This is the service door of an indoor control cabinet, 100 a year. Use x along the wall and z from the floor. The opening runs from x = 184 to 673 and z = 152 to 1,161; its upper right corner is cut at 45°, from (673, 954) to (466, 1,161), below a sloping console. Two bought hinges sit on the left at z = 255 and 990. Each has three M4 screws in the door, 15 apart, on the line x = 198.5. Behind the right edge a stop strip reaches in to x = 660. The bought quarter-turn locks need a 22 mm panel hole, and their tongues reach 42 from the lock's centre. A stiffening channel will be added behind. People open it by hand, and it should lie flush in the wall.

A flush door is a flat sheet that follows its opening. This one is DC01, 1.9 thick, laser cut with a 3 mm gap all round: 483 wide, 1,003 high, with the same 45° corner. It weighs about 6.9 kg, which two small hinges carry.

Six 5.4 mm holes take press-in M4 nuts, since 1.9 mm of sheet is too thin for a useful thread. The two lock holes are 22.3 in diameter at x = 628. From there a 42 mm tongue reaches x = 670 and overlaps the stop strip by 10. They sit at z = 231 and 806, near the bottom and below the cut corner, so the free edge is held at both ends. The corners have a 2 mm radius. The laser leaves every edge sharp, and hands pull on the long ones: the whole outline is broken by 0.3 on both faces after cutting.

CAD program (build123d, mm):

```python
"""Door. x is the brief's x, y is its z, the height above the floor; here z runs outward from the sheet's inner face."""

import math
from build123d import *

SHEET = 1.9
EDGE_BREAK = 0.3  # all round the door, on both faces: hands pull on its edges
DOOR_X, DOOR_Z, DOOR_CUT, DOOR_GAP = (187, 670), (155, 1158), 205, 3
HINGE_Z = (255, 990)
HINGE_HOLES = (13, 15)
LOCK_X = 628
LOCK_Z = (231, 806)
PANEL_HOLE = 22.3  # 22 mm panel devices, IEC 60947-5-1
PRESS_NUTS = {4: (5.4, 7.9, 2), 5: (6.4, 8.7, 2), 6: (8.8, 11, 4)}  # every thread in sheet is a self-clinching nut: hole, body and height
Z = Vector(0, 0, 1)


def outline(points):
    """A face through (x, y) or (x, y, c): c > 0 chamfers that corner, c < 0 rounds it."""
    corners, runs = [Vector(*p[:2]) for p in points], []
    for k, p in enumerate(points):
        c, here = (p[2] if len(p) > 2 else 0), corners[k]
        back, on = (corners[k - 1] - here).normalized(), (corners[(k + 1) % len(points)] - here).normalized()
        half = math.acos(max(-1, min(1, back.dot(on)))) / 2
        setback = c if c >= 0 else -c / math.tan(half)
        runs.append((here + back * setback, here + (back + on).normalized() * (c - c / math.sin(half)) if c < 0 else None, here + on * setback))
    edges = []
    for (start, middle, end), following in zip(runs, runs[1:] + runs[:1]):
        if middle is not None:
            edges.append(Edge.make_three_point_arc(start, middle, end))
        elif (end - start).length > 1e-6:
            edges.append(Edge.make_line(start, end))
        if (following[0] - end).length > 1e-6:
            edges.append(Edge.make_line(end, following[0]))
    face = Face(Wire(edges))
    return face if face.normal_at().Z > 0 else -face


def profile(*points):
    """Half the section of a round piece, as (radius, z), ready to revolve about Z."""
    return Plane.XZ * outline(points)


def shifted(points, by, closed=False):
    """The line through the points, moved to its left by one distance, or by one for each stretch."""
    at = [Vector(*p[:2]) for p in points]
    ways = [(b - a).normalized() for a, b in zip(at, at[1:] + at[:closed])]
    by = by if isinstance(by, list) else [by] * len(ways)
    moved = []
    for k, p in enumerate(at):
        i, j = (k - 1, k) if closed else (max(k - 1, 0), min(k, len(ways) - 1))
        turn = ways[i].cross(ways[j]).Z
        q = p + Z.cross(ways[j]) * by[j] if abs(turn) < 1e-9 else p + (ways[j] * by[i] - ways[i] * by[j]) / turn
        moved.append((q.X, q.Y))
    return moved


def cutter(*points):
    return Solid.revolve(profile(*points), 360, Axis.Z)


def hole(d, depth):
    """Holes go down from z = 0."""
    return cutter((0, 1), (d / 2, 1), (d / 2, -depth), (0, -depth))


def drill(tool, spots):
    add([spot * tool for spot in spots], mode=Mode.SUBTRACT)


def spots_at(points, z, flip=False):
    return [Location((x, y, z), (180 * flip, 0, 0)) for x, y in points]


def make_plate(points, t, *holes):
    """A flat plate, its outline broken on both faces; holes are (diameter, centres)."""
    with BuildPart() as plate:
        extrude(outline(points), t)
        chamfer(plate.faces().filter_by(Plane.XY).edges(), EDGE_BREAK)
        for d, centres in holes:
            drill(hole(d, t), spots_at(centres, t))
    return plate.part


HINGE_SCREWS = [(DOOR_X[0] - DOOR_GAP / 2 + way * HINGE_HOLES[0], z + k * HINGE_HOLES[1]) for way in (-1, 1) for z in HINGE_Z for k in (-1, 0, 1)]


def door_line(grow):
    (x0, x1), (z0, z1) = DOOR_X, DOOR_Z
    return shifted([(x0, z0), (x1, z0), (x1, z1 - DOOR_CUT), (x1 - DOOR_CUT, z1), (x0, z1)], -grow, closed=True)


result = make_plate([(*p, -2) for p in door_line(0)], SHEET, (PRESS_NUTS[4][0], HINGE_SCREWS[6:]), (PANEL_HOLE, [(LOCK_X, z) for z in LOCK_Z]))
```
